- At least 1 kg of lift in sea water is needed low in the bow of an underwater vehicle's skid, to offset the arm.
- Datum: the top of the skid's floor, under the axis of a downward thruster; x to port, y aft.
- Thruster: its jet is a column 137 mm across on the datum, and must stay free.
- Floor: 25 mm plastic, which takes M8 screws at (-122, -51) and (-30, -101) mm.
- Above: a cross plank, 115 mm over the floor.
- Ahead: the arm's base, whose screw heads end at y = -128. A zinc anode 24 mm across stands out from it to y = -107, at x = -170, 33 mm above the floor.
- To starboard: hoses from about x = -205 outward.
- Depth 300 m. 20 a year.

Lift at 30 bar calls for a rigid closed-cell foam. At 250 kg/m³ each litre lifts 0.775 kg in sea water, so 1 kg needs 1.3 litres. The block has about 1.45 and lifts 1.12 kg.

It is routed from a slab, half from each side, drilled and painted. The plan is L-shaped, with a slanted inner edge that bends round the jet. The nearest face is 81 mm from the thruster's axis, 12 mm outside the column. A height of 100 mm leaves 15 mm under the plank, enough for a 3 mm washer and an 8 mm screw head.

The two holes are 16.5 mm wide, so wide washers must spread the screws' force over the foam.

The front face lies at y = -125, and the anode reaches 18 mm past it. So the block has a pocket there: 23 mm deep from the front face, 50 mm high from the underside, and open to starboard from x = -153. That clears the anode by 5 mm and costs 35 g of lift. The pocket is open below, so the block can be lowered over the anode.

CAD program (FreeCAD, mm):

```python
"""Skid foam. The origin lies on the floor's top, 105 mm aft of the brief's datum, so each y here is 105 less than in the brief."""

import math
import FreeCAD as App
import Part
from FreeCAD import Vector

FLOAT_HOLE = 16.5
SKID_FOAM, SKID_FOAM_H = [(-195, -230, 15), (10, -230, 15), (10, -186, 15), (-52, -186, 30), (-88, -134, 15), (-195, -134, 15)], 100
SKID_FOAM_BOLTS = [(-122, -156), (-30, -206)]
ANODE_POCKET, ANODE_POCKET_H = [(-200, -235), (-153, -235), (-153, -207, 10), (-200, -207)], 50       # 5 clear of the anode on the arm's base; it starts outside the block


def corners(points):
    """For each point: where its corner begins, the middle of its round (or None), and where it ends."""
    for before, here, after in zip([points[-1], *points[:-1]], points, [*points[1:], points[0]]):
        p, size = Vector(here[0], here[1], 0), here[2] if len(here) > 2 else 0
        if size == 0:
            yield p, None, p
            continue
        a = (Vector(before[0], before[1], 0) - p).normalize()
        b = (Vector(after[0], after[1], 0) - p).normalize()
        half = math.acos(max(-1, min(1, a.dot(b)))) / 2
        back = size / math.tan(half)
        yield p + a * back, p + (a + b).normalize() * (size / math.sin(half) - size), p + b * back


def outline(points):
    """The face inside the points, with their rounds."""
    edges, turns = [], list(corners(points))
    for (start, middle, end), (following, _, _) in zip(turns, [*turns[1:], turns[0]]):
        if middle is not None:
            edges.append(Part.Arc(start, middle, end).toShape())
        if (following - end).Length > 1e-6:
            edges.append(Part.LineSegment(end, following).toShape())
    return Part.Face(Part.Wire(edges))


block = outline(SKID_FOAM).extrude(Vector(0, 0, SKID_FOAM_H))
block = block.cut(outline(ANODE_POCKET).extrude(Vector(0, 0, ANODE_POCKET_H)))
for x, y in SKID_FOAM_BOLTS:
    block = block.cut(Part.makeCylinder(FLOAT_HOLE / 2, SKID_FOAM_H, Vector(x, y, 0)))

result = block.removeSplitter()
Part.show(result)
```
